End piece of a robot arm: joins the last joint to the tool and holds a small board. 1,500 a year; splashes.

Datum: seam with the wrist z = 0, tool face z = 30 mm, outside 58 mm.
- Joint's output: 53 mm disc, reaching to z = 8.5, with twelve radial M2 threads at z = 6, first at 15°. A rubber band in a groove 5.5 x 0.7 mm covers the screws.
- Tool: six M4 threads on a 49 mm circle; recess 28 x 2 mm.
- Board: 39 mm, two M2 screws on a 33 mm circle at 120° and 240°, solder pins on its tool side.
- Socket M9 at 0°, z = 15.5; buttons M10 at -60° and 40°, z = 19.5; seats 28 mm from the axis.
- Camera bracket: two M3 threads 12 mm apart, at 104°, z = 14.4.
- Load: 5 kg at the tool face; joint torque 30 Nm at peak.

Almost everything here is round about one axis, so it is turned from 6061-T6 bar. The tool threads and three side ports are milled, the radial holes drilled in a jig, and the whole is anodised.

From the wrist side a 53 mm seat takes the output disc. Behind it the bore is 43 mm, room for the 39 mm board and its wires, up to a ledge at z = 23.5. A shallow well, 28 x 2.3 mm, clears the board's solder pins, which stand 1.8 mm out of the board. A well of 1.5 mm would be 0.3 mm too shallow: the pins would touch the metal before the board sits on its ledge. The depth of 2.3 mm leaves 0.5 mm beyond the pins. Between well and tool recess 2.2 mm of metal remains, which still closes the arm's end.

The twelve M2 screws share the 30 Nm at 26.5 mm radius: 94 N each.

Side ports and tool threads compete for the same rim. Starting the M4 circle at 20° puts every thread at least 20° from socket and buttons, which leaves about 2 mm of metal beside a button's hole. Each port has a flat seat cut 1 mm into the rim, so its collar can seal.

The model, in build123d:

```python
"""Tool flange."""

import math
from dataclasses import dataclass
from functools import cache
from build123d import *

J5_TO_FLANGE = 144
J6_SEAM = 114
GAP = 0.6  # between two links that turn
PRESS = 0.02  # interference of a press fit
LEAD = 0.4  # lead-in chamfer
PITCH = {2: 0.4, 2.5: 0.45, 3: 0.5, 4: 0.7, 5: 0.8, 6: 1}
THREAD_DEPTH, BOARD_THREAD = {2: 5, 2.5: 5, 3: 7, 4: 6.5, 6: 14}, 4.2  # of blind threads
CLEAR = {2: 2.2, 2.5: 2.7, 3: 3.2, 4: 4.3, 5: 5.5, 6: 6.6}
CONE_HEAD = 2.24  # ISO 10642 head, in thread diameters
SUNK = 0.2  # a countersunk head lies this far under the face


@dataclass(frozen=True)
class Seam:
    """Two tube ends that meet, each with a row of radial screws under a black band."""

    outer: float
    bore: float
    pitch: float  # between the two rows
    band: float  # width
    screw: float
    screw_length: float
    count: int
    phases: tuple  # of the row in an output disc and of the other one, in steps of their circle
    wall: float  # of the cast necks that end in it


WRIST_SEAM = Seam(outer=58, bore=53, pitch=12, band=5.5, screw=2, screw_length=5, count=12, phases=(0.5, 0.5), wall=4.5)
GROOVE_DEPTH = 0.7
BEARING_WIDTH = 4  # series 6700, sealed
END_TURNS = 2.5  # winding beyond the stator's stack
LEAD_CLEAR = 2.5  # the motor leads leave it this far outside the rotor, at least
SHIELD_THICKNESS, BOARD_THICKNESS = 0.5, 1.6
CORD_GROOVE = (1.1, 0.6)
CORD_LAND = 0.5
PILOT_LIP = (1, 1.5)
STAR_LIFT = 1.5
STAR_THICKNESS = 1.5
STAR_RING = 3.2
FRICTION_WIDTH = 2.8
FRICTION_WASHER = 0.5
PIN_ROOM = (0.5, 0.3)
MAGNET_THICKNESS, SENSOR_ROOM = 1.7, 2.3  # the pins of the headers stand 1.8 out of the board
POLE, ENCODER_TRACK = 1.28, 2  # length of a pole; width of the master track, and of the nonius track inside it
BUS_BORE = 2.8
STEM_WEB = 0.9
LARGE_PORTS = {"J1": (17.5, -14, 0), "J2": (9, -20.5, 0), "J3": (0, 19, 0), "J4": (0, -19, 0), "J6": (8, 15, 0)}
SMALL_PORTS = {"J1": (9.5, -9.5, 90), "J2": (6.5, -15, 0), "J3": (0, 15.5, 0), "J4": (0, -15.5, 0), "J6": (9.8, 16.5, 150)}


@dataclass(frozen=True)
class Solenoid:
    """Holds the pin of a brake clear of its star."""

    name: str
    length: float
    width: float
    ears: tuple  # width, distance from the front, distance between the screws
    guide: float  # length, round the pin
    stroke: float
    plunger: float  # length
    lead: float  # where it leaves, from the front
    watts: float  # without end
    newtons: float  # across the stroke, on 24 V
    grams: tuple  # body and pin


SHORT_SOLENOID = Solenoid(  # it lies within the motor's can, so that J5 passes the forearm's ledge
    "Small brake", length=7, width=10, ears=(4, 2, 14.2), guide=1.5, stroke=1.5, plunger=3, lead=5.5, watts=0.7, newtons=1, grams=(4, 0.5))


@dataclass(eq=False)
class Module:
    """One size of joint. Its z runs from the face of the output disc back to the drive board."""

    name: str
    seam: Seam  # where the module lies in a tube; None if it only sits in a barrel
    seat: float  # diameter in the link
    screw: float
    count: int  # screws in each circle
    frame: int  # size of the strain wave gear
    ratio: int
    torque: tuple  # rated and peak, N m
    teeth_d: float
    ring_d: float  # rigid ring, round its threads
    rollers: tuple  # diameter, pitch circle
    out_circle: float
    gear_circle: float
    lengths: tuple  # output disc, rigid ring, mount ring, flexspline's brim, housing's floor, housing's flange
    screw_lengths: tuple  # disc, gear, link, barrel
    dowel: tuple  # diameter, length, depth in the rigid ring and in the mount ring
    dowel_angle: float  # a spigot centres each face, and one dowel clocks it
    motor: tuple  # diameter, stack, rotor diameter, N m
    shaft: tuple  # diameter, its bearings' outside, their number
    stem: tuple  # the same
    power_bore: float
    grip: tuple  # diameter of the wire grip, and of the power pair in it
    seal_width: float
    board: tuple  # diameter, centre hole, screw circle
    pole_pairs: tuple  # of the output ring and of the motor ring
    spring: tuple  # of the brake: sheet, fitted height, newtons
    solenoid: Solenoid
    magnet_seat: float  # on the shaft's end; the brake's nut passes over it

    def __post_init__(self):
        self.disc, ring, mount, brim, floor, flange = self.lengths
        self.motor_d, self.stack, self.rotor_d, _ = self.motor
        self.shaft_d, self.stem_d, self.can_d = self.shaft[0], self.stem[0], self.motor_d + 4
        self.spigot_d, self.chamber_d = self.motor_d + 0.8, self.board[0] - 10
        self.lip_d = self.teeth_d - 6  # the disc's pilot in the rigid ring
        self.disc_cord_d, self.brim_cord_d = self.teeth_d - 0.2, self.gear_circle - CLEAR[self.screw] - 3
        self.diaphragm_d = self.brim_cord_d - CORD_GROOVE[0] - 2 * CORD_LAND  # the flexspline is clamped outside it only
        self.gear_seal_d = self.gear_circle + self.screw + 1
        self.pilot_d = self.seat - 2 * PILOT_LIP[0]  # centres output bearing, flexspline and motor on each other
        self.bores = {"power": ((STEM_WEB + BUS_BORE) / 2, self.power_bore), "bus": (-(STEM_WEB + self.power_bore) / 2, BUS_BORE)}  # y, diameter
        self.output_track, self.motor_track = (round(pairs * POLE / math.pi - ENCODER_TRACK / 2, 1) for pairs in self.pole_pairs)  # radius between a ring's tracks
        self.small = self.name == "Small"
        self.lead_radius, self.lead_pitch, self.lead_slot = (16.5, 2.2, 3.5) if self.small else (21.5, 3, 4.5)
        self.lead_exit = max(self.lead_radius, self.rotor_d / 2 + LEAD_CLEAR)  # from the winding, through shield and rear housing
        self.ports = {**(SMALL_PORTS if self.small else LARGE_PORTS), "J5": (-self.lead_radius, 0, 90)}
        self.mount_bore = self.gear_circle - 2 * self.screw - 4
        self.root_d, self.friction_d = self.shaft_d + 2 * STAR_RING, self.shaft_d + 2 * FRICTION_WIDTH
        self.solenoid_at = self.root_d / 2 + PIN_ROOM[1] + self.solenoid.stroke
        self.star_d = 2 * (self.solenoid_at - PIN_ROOM[0])
        self.window = self.solenoid.ears[2] + self.solenoid.ears[0] + 1  # for the solenoid, in the rear housing's wall
        self.notched = self.solenoid_at + self.solenoid.length > self.spigot_d / 2  # the solenoid reaches into the main housing's rim
        self.flat = self.shaft_d / 2 - 0.2 * (self.shaft_d - self.stem[1])  # from the axis; it drives the wave generator
        self.ring_end = self.disc + ring
        self.mount_end = self.ring_end + mount
        self.housing_face = self.mount_end + brim
        self.floor, self.flange_end = self.housing_face + floor, self.housing_face + flange
        self.hub_start, self.hub_d = self.floor - BEARING_WIDTH - 1 - self.seal_width, self.shaft[1] + 5
        self.stack_start = self.floor + END_TURNS + 0.5
        self.stack_end = self.stack_start + self.stack
        self.shield_at = self.stack_end + END_TURNS + 1
        self.rear_start = self.shield_at + SHIELD_THICKNESS
        self.chamber = self.rear_start + BEARING_WIDTH + 1
        self.star_at = self.chamber + STAR_LIFT
        self.spring_at = self.star_at + STAR_THICKNESS + FRICTION_WASHER
        self.nut_at = self.spring_at + self.spring[1]
        self.shaft_start, self.shaft_end = self.disc + 1.8, self.chamber + 8.5
        self.stem_end = self.shaft_end + 0.5 + MAGNET_THICKNESS
        self.board_at = self.stem_end + SENSOR_ROOM
        self.board_top = self.board_at + BOARD_THICKNESS
        self.seam_at = (self.disc + self.seam.pitch) / 2 if self.seam else None


SMALL = Module(
    "Small", WRIST_SEAM, seat=53, screw=2, count=6, frame=14, ratio=80, torque=(10, 30), teeth_d=35.5, ring_d=43.5, rollers=(1.5, 41.5), out_circle=40, gear_circle=47.5,
    lengths=(5, 7.3, 5, 1, 2.5, 5), screw_lengths=(5, 14, 8, 8), dowel=(2 + PRESS, 10, 2.3, 2), dowel_angle=262,  # an oversize pin, for a hole of 2 H7
    motor=(38, 12, 24, 0.2), shaft=(17, 23, 6703), stem=(10, 15, 6700),
    power_bore=4.6, grip=(14, 2.3), seal_width=3, board=(42, 10, 37), pole_pairs=(20, 33), spring=(0.4, 0.55, 95), solenoid=SHORT_SOLENOID, magnet_seat=16.4)
WALL = 3
FLANGE_LENGTH = J5_TO_FLANGE - J6_SEAM
FLANGE_BORE, FLANGE_LEDGE, FLANGE_WELL = 43, 23.5, (28, 2.3)  # the well clears the board's solder pins, which stand 1.8 out
TOOL_CIRCLE, TOOL_SCREWS, TOOL_PILOT = 49, range(20, 360, 60), (28, 2)  # six M4, at angles that miss socket and buttons
TOOL_BOARD_CIRCLE = 33
TOOL_BOARD_ANGLES = (120, 240)
BUTTON_AT = 19.5
BUTTON_THREAD = 10
BUTTON_BEZEL = 13
BUTTON_ANGLES = (-60, 40)  # a fingertip of 20 reaches the second between plug and camera
SOCKET_AT = 15.5
SOCKET_THREAD = 9
SOCKET_COLLAR = 10
SPOT_FACE = 28  # from the axis to the seats of buttons and socket
CAMERA_ANGLE = 104
BRACKET_AT = 10.8
BRACKET_THICKNESS = 7.2
BRACKET_SCREWS = 12
UP = (Align.CENTER, Align.CENTER, Align.MIN)
DOWN = (Align.CENTER, Align.CENTER, Align.MAX)
FLIP = Rot(180, 0, 0)


def polar(radius, angle):
    return radius * math.cos(math.radians(angle)), radius * math.sin(math.radians(angle))


def angles(count, phase=0):
    return [(k + phase) * 360 / count for k in range(count)]


def bolt_circle(diameter, turns, z=0, down=False):
    """Places on a circle; their z points up, or down."""
    return [Pos(*polar(diameter / 2, a), z) * (FLIP if down else Location()) for a in turns]


def radial_row(diameter, turns, z):
    """Places round a cylinder; their z points outward."""
    return [Rot(0, 0, a) * Pos(diameter / 2, 0, z) * Rot(0, 90, 0) for a in turns]


def broken(points):
    """An outline in which each corner given as (r, z, c) is chamfered by c."""
    out = []
    for k, p in enumerate(points):
        if len(p) == 2:
            out.append(p)
            continue
        for q in (points[k - 1], points[(k + 1) % len(points)]):
            share = p[2] / math.dist(p[:2], q[:2])
            out.append((p[0] + (q[0] - p[0]) * share, p[1] + (q[1] - p[1]) * share))
    return out


def turned(points):
    """A half section of (radius, z) points, revolved about z."""
    with BuildPart() as part:
        with BuildSketch(Plane.XZ):
            with BuildLine():
                Polyline(*broken(points), close=True)
            make_face()
        revolve(axis=Axis.Z)
    return part.part


def ring_section(bore, outer, start, end, edge=0):
    c = (edge,) if edge else ()
    return [(bore / 2, start, *(c if bore else ())), (outer / 2, start, *c), (outer / 2, end, *c), (bore / 2, end, *(c if bore else ()))]


def ring(bore, outer, start, end, edge=0):
    return turned(ring_section(bore, outer, start, end, edge))


@cache
def countersink(m, depth):
    """The room of a countersunk screw under a face at z = 0."""
    head, hole = CONE_HEAD * m / 2 + 0.1, CLEAR[m] / 2
    return turned([(0, 0.3), (head, 0.3), (head, 0.1 - SUNK), (hole, 0.1 - SUNK - head + hole), (hole, -depth), (0, -depth)]).rotate(Axis.Z, 35)


@cache
def tapped(m, depth):
    """A blind thread under a face at z = 0, with the core hole that runs on beyond it."""
    core, end = (m - PITCH[m]) / 2, depth + 2 * PITCH[m]
    return turned([(0, 1), (m / 2, 1), (m / 2, -depth), (core, -depth), (core, -end), (0, -end - 0.6 * core)])


def seam_screws(seam, z, phase):
    """The row of radial screws in a band's groove."""
    return radial_row(seam.outer - 2 * GROOVE_DEPTH, angles(seam.count, phase), z)


ALONG_X = Rot(0, 90, 0)


def flange_section():
    s, outer, floor = WRIST_SEAM, WRIST_SEAM.outer / 2, WRIST_SEAM.outer / 2 - GROOVE_DEPTH
    near, far, well = (s.pitch - s.band) / 2, (s.pitch + s.band) / 2, FLANGE_LEDGE + FLANGE_WELL[1]
    return [(0, well), (FLANGE_WELL[0] / 2, well), (FLANGE_WELL[0] / 2, FLANGE_LEDGE), (FLANGE_BORE / 2, FLANGE_LEDGE), (FLANGE_BORE / 2, SMALL.seam_at), (s.bore / 2, SMALL.seam_at),
            (s.bore / 2, GAP / 2, LEAD), (outer, GAP / 2, 0.3), (outer, near), (floor, near), (floor, far), (outer, far), (outer, FLANGE_LENGTH, LEAD),
            (TOOL_PILOT[0] / 2, FLANGE_LENGTH, LEAD), (TOOL_PILOT[0] / 2, FLANGE_LENGTH - TOOL_PILOT[1]), (0, FLANGE_LENGTH - TOOL_PILOT[1])]


def flange_ports():
    """Place, thread and seat of the socket and of the two buttons."""
    buttons = [(p, BUTTON_THREAD, BUTTON_BEZEL + 1) for p in radial_row(2 * SPOT_FACE, BUTTON_ANGLES, BUTTON_AT)]
    return [(radial_row(2 * SPOT_FACE, (0,), SOCKET_AT)[0], SOCKET_THREAD, SOCKET_COLLAR + 2), *buttons]


def bracket_screws(radius):
    return [Pos(radius, side * BRACKET_SCREWS / 2, BRACKET_AT + BRACKET_THICKNESS / 2) * ALONG_X for side in (-1, 1)]


PORT_DEPTH = 8.5

with BuildPart() as part:
    add(turned(flange_section()))
    with Locations(seam_screws(WRIST_SEAM, WRIST_SEAM.pitch / 2, WRIST_SEAM.phases[0])):
        add(countersink(WRIST_SEAM.screw, WALL), mode=Mode.SUBTRACT)
    with Locations(bolt_circle(TOOL_CIRCLE, TOOL_SCREWS, FLANGE_LENGTH)):
        add(tapped(4, THREAD_DEPTH[4]), mode=Mode.SUBTRACT)
    with Locations(bolt_circle(TOOL_BOARD_CIRCLE, TOOL_BOARD_ANGLES, FLANGE_LEDGE, down=True)):
        add(tapped(2, BOARD_THREAD), mode=Mode.SUBTRACT)
    for place, thread, seat in flange_ports():
        with Locations(place):
            Cylinder(seat / 2, 3, align=UP, mode=Mode.SUBTRACT)
            Cylinder(thread / 2, PORT_DEPTH, align=DOWN, mode=Mode.SUBTRACT)
    with Locations([Rot(0, 0, CAMERA_ANGLE) * p for p in bracket_screws(WRIST_SEAM.outer / 2)]):  # M3
        Cylinder(1.5, 10, align=DOWN, mode=Mode.SUBTRACT)

result = part.part
```
